This shaft carries the motor magnet of a robot joint and drives its gear. Lengths start at the gear end.

- Gear cam: bore Ø19.96, pressed on from 0 to 6.5 mm.
- Lip seal for Ø20 at 12.6 to 16.6 mm.
- Two ball bearings, 20 × 32 × 7, at 18 to 25 mm and 64 to 71 mm.
- Magnet ring: bore Ø24, 27 mm long, starting at 32.5 mm. It is bonded on and comes from the far end.
- A brake collar with a Ø19.96 bore is pressed on against the second bearing, with loose washers beyond it. A hub with a Ø19.96 bore is pressed onto the last 3.2 mm and stops on the shaft's end at 83.7 mm, which sets the brake spring.
- A Ø9.5 tube passes through the middle at a different speed, without touching.
- Torque 1.8 N·m peak at 3,030 rpm.
- 6,000 a year, in a closed housing.

A lip seal, two bearings and three press fits all run on this shaft, so wear and roundness decide the material more than torque does. It is turned from pre-hardened 42CrMo4 and its end seats are ground. That steel has only about 30 HRC, and at π × 0.02 × 3,030/60 = 3.2 m/s a seal's lip needs at least 45 HRC, or it wears a groove and leaks. So the seal's track, from 11 to 18 mm, is induction-hardened to 50–55 HRC, about 0.8 mm deep, before the end seats are ground. The hardened band starts 4.5 mm beyond the gear cam, so the steel under that press fit keeps its own strength.

A Ø15 bore leaves 2.7 mm round the inner tube and a 2.5 mm wall under the seats. At 1.8 N·m the torque puts 1,800 × 10/10,700 = 1.7 MPa of shear on that wall. The press fits load it far more. Ground k5, the seats are up to 0.011 mm over Ø20, so a Ø19.96 bore sits up to 0.051 mm tight. The gear cam, about Ø42 outside, is the stiffest of the three hubs, and squeezes the shaft's bore surface with 0.051/20 × 210,000 × 0.89 = 477 MPa, where 0.89 is the thick-ring factor for a Ø20 shaft with a Ø15 bore in a Ø42 hub. The pre-hardened steel yields at about 750 MPa, so it holds.

Both ends are Ø20, with lead-ins for pressing. Ø22.5 collars stop the bearings' inner rings at 25 and 64 mm. Between them the magnet seat is Ø23.94, which leaves 0.06 mm on the diameter for adhesive. A Ø26 shoulder ends at 32.5 mm and places the magnet.

Everything from the magnet seat to the far end is smaller than Ø24, so the ring slides on from there. The end face is square, because the hub stops on it.

The model, in CadQuery:

```python
"""Large motor shaft."""

import cadquery as cq

BOND = 0.06
LEAD = 0.4
BOARD_LIFT = 15
PILOT = 1.5
LIP = 1
HUB_WEB = 1
HEAD_HEIGHT, AIR_GAP, DISC = 0.9, 0.4, 1.5


class JointSize:
    """One size of joint. z runs from output to lid and x to the side port; z = 0 is the port's axis."""

    def __init__(self, out, roller_h, brim, spline_h, cam_h, stack, turns, shaft_d, shaft_bore, bearing_h):
        self.shaft_d, self.shaft_bore, self.bearing_h = shaft_d, shaft_bore, bearing_h
        self.roller_z = spline_h - out
        self.gear_seat = self.roller_z + roller_h + brim
        self.web = self.gear_seat + 4
        self.front_bearing = self.gear_seat + 1.5 - bearing_h
        self.stack_z = self.web + 1 + turns
        self.deck = self.stack_z + stack + turns + 2
        self.plate_top = self.deck + bearing_h
        self.board_z = self.plate_top + BOARD_LIFT
        self.shaft_z = self.roller_z - cam_h + LIP
        self.motor_ring_z = self.board_z - HEAD_HEIGHT - AIR_GAP - DISC
        self.shaft_top = self.motor_ring_z - HUB_WEB
        self.collar_d, self.rotor_bore = shaft_d + 2.5, shaft_d + 4


LARGE = JointSize(
    out=61, roller_h=14, brim=3, spline_h=14, cam_h=7.5,
    stack=25, turns=5, shaft_d=20, shaft_bore=15, bearing_h=7,
)


def shaft_profile(j):
    """z = 0 is the end that stands in the wave generator. Both end seats are ground k5."""
    bore, seat, collar, rotor, stop = j.shaft_bore / 2, j.shaft_d / 2, j.collar_d / 2, (j.rotor_bore - BOND) / 2, j.rotor_bore / 2 + 1
    front, magnet, rear, top = (z - j.shaft_z for z in (j.front_bearing + j.bearing_h, j.stack_z - 1, j.deck - PILOT, j.shaft_top))
    return [
        (bore, 0), (seat - LEAD, 0), (seat, LEAD), (seat, front), (collar, front), (collar, front + 3),
        (stop, front + 3), (stop, magnet), (rotor, magnet), (rotor, rear - 3), (collar, rear - 2), (collar, rear),
        (seat, rear), (seat, top - LEAD), (seat - LEAD, top), (bore, top),
    ]


def make_motor_shaft(j):
    return cq.Workplane("XZ").polyline(shaft_profile(j)).close().revolve(360, (0, 0), (0, 1))


result = make_motor_shaft(LARGE)  # the seal's track, z = 11 to 18, is induction-hardened to 50-55 HRC before grinding
```
